In the wrist of a welding robot, this gear turns the hollow tool flange and meshes at 90° with a 32-tooth mitre gear of module 2.5; all distances count along the flange's axis from the point where the two axes cross. The flange has a 60.02 mm journal from 44 mm outward, with two opposite radial M4 threads in it at 51 mm and a 55 mm neck before it, and a bearing's inner ring, 65 mm across, sits against the gear at 64.5 mm; the housing bore is 84 mm from 32.5 to 58 mm and 71 mm beyond. The pair passes 50 N m at the peak at up to 100 rpm in oil, with no more than about 5 arc minutes of play, and 1,500 robots are made a year.

A 1:1 drive round a right angle needs the mate's 32 teeth and module 2.5, so the pitch diameter is 80 mm. Over its tips the gear measures 82.5 mm, inside the 84 mm bore.

The blank is turned from heat-treated 42CrMo4. The straight teeth are ball-milled and superfinished in that state, so no later quench can distort them and open up the play. Their roots are rounded to 1 mm to suit the ball cutter. Each gear is cut with 0.03 mm of play: 0.06 mm for the pair, at 40 mm radius, is 5 arc minutes.

Behind the teeth the body steps down to 70 mm and, from 57 mm on, to 65 mm. That clears the 71 mm bore and meets only the bearing's inner ring.

The bore is ground to 59.94 mm for a press fit that centres the gear. Two countersunk M4 screws through the hub carry the torque: 50 / (2 × 0.030) = 830 N each.

The part in CadQuery (millimetres):

```python
"""Flange mitre gear."""

import math
import cadquery as cq


def polar(radius, angle, about=(0, 0)):
    t = math.radians(angle)
    return about[0] + radius * math.cos(t), about[1] + radius * math.sin(t)


LEAD_IN = 0.5
TIGHT = 0.08
K5 = 0.01
MITRE_MODULE, MITRE_TEETH, MITRE_TIP, MITRE_PLAY = 2.5, 32, 1.8, 0.03  # stub teeth; the pair has twice this play, 5 arc minutes
MITRE_FLANK, MITRE_FILLET = 1.5, 1  # the flank runs so far under the pitch cone, into the root's round
MITRE_TOE, J6_BEARING_X, MITRE_SCREW_X = 34, 64.5, 51
FLANGE_JOURNAL = 60 + 2 * K5


def mitre_gap(height):
    """Half the gap between two mitre teeth at the heel, at a height over the pitch cone."""
    cone, pressure, quarter = MITRE_MODULE * MITRE_TEETH / math.sqrt(2), math.radians(20), math.pi * MITRE_MODULE / 4
    involute = lambda r: math.tan(a := math.acos(cone * math.cos(pressure) / r)) - a
    flank = math.hypot(cone + height, quarter + height * math.tan(pressure))
    return (cone + height) * math.tan((quarter + MITRE_PLAY / 2) / cone + involute(flank) - involute(cone))


def mitre_ball(size, height):
    """(across, height) of a round of the root's radius that touches the flank at that height; size is 1 at the heel."""
    slope = math.atan((mitre_gap(height + 0.01) - mitre_gap(height - 0.01)) / 0.02)
    return mitre_gap(height) - MITRE_FILLET / size * math.cos(slope), height + MITRE_FILLET / size * math.sin(slope)


def mitre_section(size):
    """The outline of a tooth gap, square to the pitch cone."""
    root = [polar(MITRE_FILLET / size, angle, mitre_ball(size, -MITRE_FLANK)) for angle in (-90, -55)]
    flank = [(mitre_gap(h), h) for h in (-MITRE_FLANK, 0, MITRE_TIP + 0.4)]
    left, right = [[(side * across * size, h * size) for across, h in root + flank] for side in (-1, 1)]
    pitch = MITRE_MODULE * MITRE_TEETH / 2 * size
    return (
        cq.Workplane(cq.Plane(origin=(pitch, 0, pitch), xDir=(0, 1, 0), normal=(-1, 0, -1)))
        .moveTo(*left[0])
        .threePointArc(left[1], left[2])
        .threePointArc(left[3], left[4])
        .lineTo(*right[4])
        .threePointArc(right[3], right[2])
        .threePointArc(right[1], right[0])
        .close()
        .val()
    )


def mitre_gaps():
    """Straight bevel tooth gaps with round roots that run to the origin; a gap lies on +X."""
    gap = cq.Solid.makeLoft([mitre_section(size) for size in (0.76, 1.06)], True)
    return cq.Compound.makeCompound(
        [gap.rotate(cq.Vector(0, 0, 0), cq.Vector(0, 0, 1), 360 * k / MITRE_TEETH) for k in range(MITRE_TEETH)]
    )


bore = (FLANGE_JOURNAL - TIGHT) / 2

# (radius, z); z counts from the cones' apex
profile = [
    (bore + LEAD_IN, MITRE_TOE),
    (36.2, MITRE_TOE),
    (40.884, 38.3594),  # tip cone and back cone, with the corner between them chamfered
    (40.8992, 39.0562),
    (38, 42),
    (38, 45 - LEAD_IN),
    (38 - LEAD_IN, 45),
    (35, 45),
    (35, 57 - LEAD_IN),
    (35 - LEAD_IN, 57),
    (32.5, 57),
    (32.5, J6_BEARING_X - LEAD_IN),
    (32.5 - LEAD_IN, J6_BEARING_X),
    (bore + LEAD_IN, J6_BEARING_X),
    (bore, J6_BEARING_X - LEAD_IN),
    (bore, MITRE_TOE + LEAD_IN),
]

gear = cq.Workplane("XZ").polyline(profile).close().revolve(360, (0, 0, 0), (0, 1, 0))

# countersunk M4 screws, for ISO 10642
for plane, x in (("YZ", 35), ("ZY", -35)):
    gear = gear.copyWorkplane(cq.Workplane(plane, origin=(x, 0, MITRE_SCREW_X))).cskHole(4.5, 8.96, 90, depth=5.5)

result = gear.cut(mitre_gaps())
```
